Design the weather cover for the battery pod on top of a flying camera carrier. It keeps rain off electronics and batteries, and should be light, since it sits high up.

Heights are from the underside of a round deck, 163 mm in radius. A 38 mm square bar crosses beneath the deck and runs out on both sides. The cover should hang about 15 mm below the deck to shed water, so it must pass the bar.

On the four diagonals the deck has tabs with M4 nuts, 21 mm up. Their outer faces are 162 mm from the centre there and lean inward 5°. Each screw has a 6 mm spacer tube, 3 mm long, that bears on the tab and spares the cover.

The batteries reach 131 mm from the centre, up to 180 mm high; studs in the middle reach 216 mm. Temperatures run from -10 to 40 °C. Ten a year.

A deep, thin shell at ten a year suits vacuum forming over a simple mould. ABS forms well and stays tough in frost. Sunlight would make it brittle in time, so the cover is painted.

The wall leans 5°, which matches the tabs and lets the shell off the mould. From a rim radius of 168 mm it rises 263 mm, to a top crowned at 380 mm so that water runs off. A 32 mm edge radius keeps the sheet from thinning too far there, and still clears the batteries.

The finished wall is 2.5 mm. Forming stretches a 500 mm square, 0.25 m², to about 0.46 m², so the sheet must start at roughly 5 mm.

After forming, the rim is trimmed and two notches, 39 mm wide and 15.5 mm high, are cut to straddle the bar. Square upper corners would start cracks in the ABS, so these have a 1 mm radius, which still clears the bar's corners by 0.3 mm. Four 6.2 mm holes, 36 mm above the rim, take the spacer tubes.

The model, in CadQuery:

```python
"""Pod cover. z = 0 is its rim, 15 below the deck's underside; frame_up and pod_rim_z are the heights of deck and rim above the carrier's pivot."""

from math import cos, hypot, radians, sin, sqrt, tan
import cadquery as cq

notch_r = 1  # square corners would start cracks
frame_w = 520
frame_up = 485
tube = 38
pod_rim_z, pod_r, pod_h, pod_taper, pod_crown, pod_edge, pod_wall = 470, 168, 263, 5, 380, 32, 2.5
cover_sleeve = (4.2, 6, 3)  # keeps a rim screw from crushing its cover
pod_tab_h = 28
tab_screw = 7


def dome_section(r, height, taper, crown, edge, inset):
    """Half section of a cover, from its rim at z = 0; inset is measured into the wall."""
    lean = radians(taper)
    crown_z = height - crown
    # centre of the edge's rounding, which touches both wall and crown
    across = r * cos(lean) - edge - crown_z * sin(lean)
    along = sqrt((crown - edge) ** 2 - across**2)
    x = across * cos(lean) - along * sin(lean)
    dz = across * sin(lean) + along * cos(lean)
    scale = (crown - inset) / hypot(x, dz)
    return (
        cq.Workplane("XZ")
        .lineTo(r - inset / cos(lean), 0)
        .lineTo(x + (edge - inset) * cos(lean), crown_z + dz + (edge - inset) * sin(lean))
        .tangentArcPoint((x * scale, crown_z + dz * scale), relative=False)
        .tangentArcPoint((0, height - inset), relative=False)
        .close()
    )


pod_shape = (pod_r, pod_h, pod_taper, pod_crown, pod_edge)


def rim_screw(r, taper, height, angle):
    """The place on a cover's wall, at a height above the rim, with z pointing out."""
    turn = cq.Location((0, 0, 0), (0, 0, 1), angle)
    return turn * cq.Location((r - height * tan(radians(taper)), 0, height), (0, 1, 0), 90 - taper)


pod_screw_z = frame_up + pod_tab_h - tab_screw - pod_rim_z
rim_angles = (45, 135, 225, 315)  # of the covers' screws


def cover(shape, wall, notch, screw_z):
    body = dome_section(*shape, 0).revolve(360, (0, 0), (0, 1))
    body = body.cut(dome_section(*shape, wall).revolve(360, (0, 0), (0, 1)))
    body = body.cut(cq.Workplane().box(frame_w, tube + 1, 2 * notch).edges("|X").fillet(notch_r))  # along the bar; its lower half is below the rim
    for angle in rim_angles:
        hole = (
            cq.Workplane(cq.Plane(rim_screw(shape[0], shape[2], screw_z, angle)))
            .workplane(offset=1)
            .circle((cover_sleeve[1] + 0.2) / 2)
            .extrude(-(wall + 3))
        )
        body = body.cut(hole)
    return body


result = cover(pod_shape, pod_wall, frame_up - pod_rim_z + 0.5, pod_screw_z)
```
